- Two of these carry the foot of a removable sheet steel cover on the front of a truck; latches hold its top.
- Datum: the top edge and outer face of the truck's skirt, a 6 mm plate standing upright.
- The cover's inner face lies 2 mm outside the skirt's outer face; its sheet is 2 mm thick.
- The cover weighs about 10 kg. It is tilted out at the top, lifted off by hand, and hung back without a view of the edge.
- Lifting the cover free should take no more than 15 mm.
- Dry indoor use; 600 a year.

The cover has to find the skirt's edge blind, and stay on it while the latches are closed. A flat hook, laser-cut from 4 mm S235 and set on edge, does this without a bend.

Its back is 40 mm tall and is welded to the cover's inner face, which spreads the load over the 2 mm sheet. From there it bridges the 2 mm gap and the 6 mm skirt, and drops 10 mm behind it. The cover therefore comes free after little more than 10 mm of lift, within the 15 mm allowed.

The tail is 10 mm wide. A 2 mm chamfer on its inner corner leads it over the edge, and the tail's other corners are rounded for the hands. Each hook carries about 50 N, which is little for this section; the thickness is there for welding and handling.

CAD program (CadQuery, mm):

```python
"""Cover hook. Hangs the cover on the skirt's top edge."""

import cadquery as cq

SKIRT_T = 6
COVER_GAP = 2
HOOK_T = 4

back = SKIRT_T
hook = (
    cq.Workplane("XZ")
    .polyline([(-COVER_GAP, 0), (back, 0), (back, -10), (back + 10, -10), (back + 10, 15), (-COVER_GAP, 40)])
    .close()
    .extrude(HOOK_T / 2, both=True)
)
hook = hook.edges("|Y").edges("<Z").edges("<X").chamfer(2)
hook = hook.edges("|Y").edges(">X").edges(">Z").fillet(10)
hook = hook.edges("|Y").edges(">X").edges("<Z").fillet(3)

result = hook
```
